A thin pole turns in a socket and is kept there by one screw. This part gives that screw its thread.

- Fits in the pole's rear end: 22.6 mm bore, 25 mm outside. It is bonded in.
- Screw: M5 × 6 with a 1.2 mm washer, entering from below, 20 mm from the pole's end. Its tip stops 7.7 mm from the axis.
- An 8 mm rod runs through. Its centre wanders from 3.2 mm below to 5.6 mm above the axis, and the pole may turn 92° either way round it.
- The pole's end bears on a flat floor, so nothing may stand out behind it.
- Load: up to 2.1 kN along the pole, through the screw, when a jammed blade is forced open.
- Damp and greasy; 20,000 a year.

The rod needs nearly the whole bore, while the screw needs metal on one side only. So the plug is a ring with a D-shaped bore: 19.8 mm across, with a flat 7.5 mm from the axis. The highest rod position clears the round part by 0.3 mm, and the lowest clears the flat by about as much.

The flat leaves 3.65 mm of metal, of which the screw fills 3.45 mm. At 2.1 kN the screw bears on it at about 120 MPa, which 6061-T6 holds.

The section is constant, so I extrude it, saw it and tap one hole. At 40 mm long with the hole in the middle, it ends flush with the pole and fits either way round. The outside is 22.3 mm, leaving 0.15 mm all round for adhesive. The bond sees less than 1 MPa.

CAD program (OpenSCAD, mm):

```openscad
// Pole plug. The origin is on its axis at mid-length, 20 mm from the pole's end; Z runs along the pole, and +X points down, toward the screw.

$fn = 96;

M5 = 5;
SLOT_X = 106;
SOCKET_FLOOR_X = 86;
POLE_D = 25;
POLE_X = SOCKET_FLOOR_X;
PLUG_D = 22.3;
PLUG_L = 2 * (SLOT_X - POLE_X);
PLUG_BORE = 19.8;
PLUG_FLAT = 7.5;  // the flat in the bore gives the pole screw its thread

eps = 0.01;

module plug_bore() {
    linear_extrude(PLUG_L + 2 * eps, center = true)
        offset(r = 2)
            offset(delta = -2)
                difference() {
                    circle(d = PLUG_BORE);
                    translate([PLUG_FLAT, -PLUG_BORE / 2])
                        square(PLUG_BORE);
                }
}

module plug() {
    difference() {
        cylinder(d = PLUG_D, h = PLUG_L, center = true);
        plug_bore();
        rotate([0, 90, 0])
            cylinder(d = M5, h = POLE_D);
    }
}

plug();
```
